Pressing this paddle on top of a robotic mower stops it. Sizes in mm: x from the centreline, y from the rear axle toward the tail, z from the ground.

- It rocks on 3 mm pins along x at y −4, z 212. They reach in to x ±47 from lugs with inner faces at x ±52.
- The roof below is flat at z 206. Two springs stand on it at (±30, 20): outside 8, inside 6.6, 20 long at rest, 4.6 N each, 0.77 N/mm.
- It carries a disc magnet, 10 × 4, axis along x, one face at x −3.2, centre at y 23.5, z 204. The magnet dips into a roof slot about 9 wide, floor at z 193.3, from y 12.5 to the roof's rear edge.
- Switches trip at 5.5°; travel is 10°, with a stop at each end.
- At most 20 N at mid-depth.
- Room: x ±73, y −12 to 52, up to z 245.
- Rain and sun; 30,000 a year.

A palm should find it anywhere, so the paddle fills most of its room: 143 mm wide and 55 mm deep, a hollow ASA moulding with 2.5 mm walls.

Two 3 mm ears at x ±50 take the pins in 3.2 mm holes, which side pins form in the mould. Each ear has a toe ahead of the hinge that rests on the roof. That is the upper stop. The post that holds the magnet lands on the slot's floor at 10° and is the lower one, so neither stop needs another piece.

The magnet slides up an open channel in the post until it meets a rib, and is glued there, since nothing else keeps it from dropping out. The spring seats lie at z 226, with 6.2 mm pegs that enter the coils.

At 5.5° the springs are 2.3 mm shorter and push 12.7 N together, 24 mm from the hinge. At mid-depth, 20 mm from it, the hand needs 15 N. Nearer the hinge it needs more, and on the strip ahead of the hinge, up to 7 mm deep, no push stops the mower.

CAD program (build123d, mm):

```python
"""Stop paddle."""

import math
from build123d import *

def both(points):
    """Points on the left, and their twins on the right."""
    return [(side * p[0], *p[1:]) for p in points for side in (1, -1)]


def whole(half):
    """The outline of which this is the left half."""
    return [*half, *((-p[0], *p[1:]) for p in half[::-1] if p[0])]


def oblong(w, h, at=(0, 0)):
    return [(at[0] + i * w / 2, at[1] + j * h / 2) for i, j in ((1, -1), (1, 1), (-1, 1), (-1, -1))]


THIN = 2.5
DRAFT = 1.5
PIN_DRAFT = 0.6
THIN_COVE = 1.2
ROOT_COVE = 1.0
ROOF = 206
PADDLE_RINGS = [(217, [(41, -11.2), (47, -11.2), (71.5, -11.2), (69.5, 6), (61, 23), (42, 37), (0, 44)]),
                (225, [(41, -11), (47, -11), (71.2, -11), (69.2, 6), (60.7, 22.8), (41.8, 36.8), (0, 43.7)]),
                (232.5, [(41, -10.8), (47, -10.8), (66.5, -10.8), (65.5, 5), (57.5, 21), (39.5, 34), (0, 41)]),
                (241, [(40, -5), (47, -10), (63.5, -10), (62.5, 3), (54, 18), (37, 30), (0, 36)])]
HEIGHT, PADDLE_CROWN = 240, 560
HINGE = (-4, 212)
HINGE_X = 50
STOP_MAGNET = (10, 4)
STOP_Y = 23.5
STOP_Z = 204
STOP_POST = (6.4, 13.4)
STOP_TIP = STOP_Z - STOP_MAGNET[0] / 2
STOP_SPRINGS, STOP_SPRING = both([(30, 20)]), dict(wire=0.7, outer=8, active_coils=7, free_length=26, fitted_length=20)


def grown(points, by):
    """A polygon with each side moved out."""
    p = [Vector(*q[:2]) for q in points]
    way = math.copysign(1, sum(a.cross(b).Z for a, b in zip(p, p[1:] + p[:1])))
    out = [(b - a).normalized().cross(Vector(0, 0, way)) for a, b in zip(p, p[1:] + p[:1])]
    return [tuple(q + (m + n) * (by / (1 + m.dot(n))))[:2] for q, m, n in zip(p, out[-1:] + out, out)]


def ring(points, z, r=0.0, grow=0.0):
    """A polygon at height z with corners of radius r, moved out by grow."""
    p = [Vector(*q, z) for q in grown(points, grow)]
    if not r:
        return Wire.make_polygon(p)
    way, arcs = sum(a.cross(b).Z for a, b in zip(p, p[1:] + p[:1])), []
    for a, b, c in zip(p[-1:] + p, p, p[1:] + p[:1]):
        u, v = (a - b).normalized(), (c - b).normalized()
        radius, half = max(r + math.copysign(1, way * v.cross(u).Z) * grow, 0.3), math.radians(u.get_angle(v)) / 2
        arcs.append((b + u * (radius / math.tan(half)), b + (u + v).normalized() * (radius / math.sin(half) - radius), b + v * (radius / math.tan(half))))
    return Wire([e for arc, after in zip(arcs, arcs[1:] + arcs[:1]) for e in (Edge.make_three_point_arc(*arc), Edge.make_line(arc[2], after[0]))])


def drafted(points, z0, z1, r=0.0, grow=0.0, draft=DRAFT):
    """A prism that has this outline at z0 and narrows toward z1."""
    if not draft:
        return Solid.extrude(Face(ring(points, z0, r, grow)), (0, 0, z1 - z0))
    return Solid.make_loft([ring(points, z0, r, grow), ring(points, z1, r, grow - abs(z1 - z0) * math.tan(math.radians(draft)))], ruled=True)


def cone(at, z0, z1, d, draft=PIN_DRAFT):
    """A core pin of diameter d at z0, which narrows toward z1."""
    plane, high = Plane((*at[:2], z0), x_dir=(1, 0, 0), z_dir=(0, 0, z1 - z0)), abs(z1 - z0)
    return Solid.make_cone(d / 2, d / 2 - high * math.tan(math.radians(draft)), high, plane) if draft else Solid.make_cylinder(d / 2, high, plane)


def post(at, tip, root, d):
    """A boss of diameter d at its tip, which widens toward its root."""
    return cone(at, tip, root, d, -PIN_DRAFT)


def rib(a, b, root, tip, thick=1.8):
    """A drafted rib from a to b."""
    side = (Vector(*b[:2]) - Vector(*a[:2])).normalized().cross(Vector(0, 0, thick / 2))
    return drafted([tuple(Vector(*p[:2]) + side * k)[:2] for p, k in ((a, 1), (b, 1), (b, -1), (a, -1))], root, tip, draft=PIN_DRAFT)


def corners(part, where=lambda middle: True, underside=False):
    """The sharp inside corners of a part: all, or those whose middle lies in some place, or those that open downward."""
    sides = {}
    for face in part.faces():
        for edge in face.edges():
            sides.setdefault(edge, []).append(face)

    def hollow(edge, faces):
        one, other = (face.normal_at(edge @ 0.5) for face in faces)
        return one.cross(other).dot(edge % 0.5) < -0.5 and (not underside or one.Z + other.Z < -0.1)
    return [edge for edge, faces in sides.items() if len(faces) == 2 and edge.length > 0.001 and where(edge @ 0.5) and hollow(edge, faces)]


def across(profile, x0=-250, x1=250):
    """A side profile (y, z), carried through from x0 to x1."""
    return Solid.extrude(Face(Wire.make_polygon([(x0, *p) for p in profile])), (x1 - x0, 0, 0))


def paddle_body(depth=0.0):
    rings = []
    for z, half in PADDLE_RINGS:
        p = [(*q, z) for q in grown(whole(half), -depth)]
        rings.append(Wire([Edge.make_spline(p[2:-2]), *Wire.make_polygon(p[-3:] + p[:3], close=False).edges()]))
    crown = Solid.make_cylinder(PADDLE_CROWN - depth, 100, Plane((0, -30, HEIGHT - PADDLE_CROWN), x_dir=(1, 0, 0), z_dir=(0, 1, 0)))
    return Solid.make_loft(rings, ruled=True) & crown


def cross_bore(y, z, x0, x1, d):
    return Solid.make_cylinder(d / 2, abs(x1 - x0), Plane((x0, y, z), z_dir=(x1 - x0, 0, 0)))


seat = ROOF + STOP_SPRING["fitted_length"]
ear = across([(-10, ROOF), (-8, ROOF), (-4, ROOF + 1.5), (1.5, ROOF + 3), (3, 236), (-10.4, 236), (-10.4, 217)])
(wide, thick), face = STOP_MAGNET, -STOP_POST[0] / 2
channel = drafted(oblong(2 * thick, wide, (face, STOP_Y)), STOP_TIP, HEIGHT, grow=0.11, draft=PIN_DRAFT)
with BuildPart() as paddle:
    add(paddle_body())
    add(paddle_body(THIN), mode=Mode.SUBTRACT)
    fillet(corners(paddle.part, lambda p: p.Z > PADDLE_RINGS[2][0] + 2), THIN_COVE)
    add([rib((x, -12), (x, 4), 236, ROOF, 3.0) & ear for x in (HINGE_X, -HINGE_X)])  # its toe stops on the roof
    fillet(corners(paddle.part, lambda p: abs(abs(p.X) - HINGE_X) < 2 and p.Z > HINGE[1] + 5), ROOT_COVE)
    add(cross_bore(*HINGE, -60, 60, 3.2), mode=Mode.SUBTRACT)
    add(drafted(oblong(*STOP_POST, (0, STOP_Y)), STOP_TIP, 238.5, draft=-PIN_DRAFT) - channel)
    add(rib((face, STOP_Y), (face + thick + 1, STOP_Y), 238.5, STOP_TIP + wide, 2.0))  # the magnet is pushed up to it
    add([s for at in STOP_SPRINGS for s in (post(at, seat, 237.8, 8.4), post(at, seat - 4, seat, 6.2))])
    fillet([edge for edge in corners(paddle.part, lambda p: p.Z > seat + 1) if edge.is_closed], ROOT_COVE)
    add([cone(at, seat - 4, 236.5, 3.8) for at in STOP_SPRINGS], mode=Mode.SUBTRACT)

result = paddle.part
```
